Please design the sprung plunger that holds a hoist's selector in its three settings. All distances run from the selector's pivot, along the plunger's line.

It slides in a bent sheet guide with two walls: one from 19.0 to 20.5 mm with a 7.3 mm hole, the other from 38.5 to 40.0 mm with a 4.3 mm hole. A coil spring, 6.5 mm outside and 4.9 mm inside, stands on the far wall and pushes the plunger toward the pivot. It needs about 15.7 mm of length in the working settings.

There the plunger's end rests on a sloping flank of a hardened pawl, touching it as a round of 3.5 mm radius centred 13.8 mm from the pivot. From that place it moves up to 0.5 mm forward and 4.5 mm back as the selector is turned, and about 1 mm back at every click of the lever. Force is 9 to 21 N. Little or no grease. 20,000 a year.

Constant clicking on a hardened flank means the nose must be hard and smooth. It is a half ball of 3.5 mm radius on a 7 mm head, so it slides over the pawl at any angle.

The head runs 9 mm back from the ball's centre, through the near wall's hole. Its rear shoulder is then at 22.8 mm, which leaves the spring its 15.7 mm to the far wall. Even 0.5 mm forward, the shoulder stays behind the near wall.

A 4 mm stem guides the spring and passes through the far wall. It ends at 40.8 mm, so it is still in its hole when the plunger is fully forward. Two guided diameters keep the plunger from tipping under the flank's side push.

The shape is a headed pin, so it is cold headed from C10C wire without cutting. Case hardening to 56 HRC, 0.3 mm deep, gives the nose its wear surface and leaves a tough core.

The part in CadQuery (millimetres):

```python
"""Plunger. The origin is the centre of the nose's ball, 13.8 mm from the selector's pivot; +Z points to the pivot."""

import math

import cadquery as cq

PLUNGER_D = 7
PLUNGER_HEAD = 9
PLUNGER_STEM = 4
PLUNGER_L = 27

edge = 0.5
r = PLUNGER_D / 2

result = (
    cq.Workplane("XZ")
    .moveTo(0, -PLUNGER_L)
    .lineTo(PLUNGER_STEM / 2 - edge, -PLUNGER_L)
    .lineTo(PLUNGER_STEM / 2, -PLUNGER_L + edge)
    .lineTo(PLUNGER_STEM / 2, -PLUNGER_HEAD)
    .lineTo(r, -PLUNGER_HEAD)
    .lineTo(r, 0)
    .threePointArc((r * math.sqrt(0.5), r * math.sqrt(0.5)), (0, r))
    .close()
    .revolve(360, (0, 0, 0), (0, 1, 0))
)
```
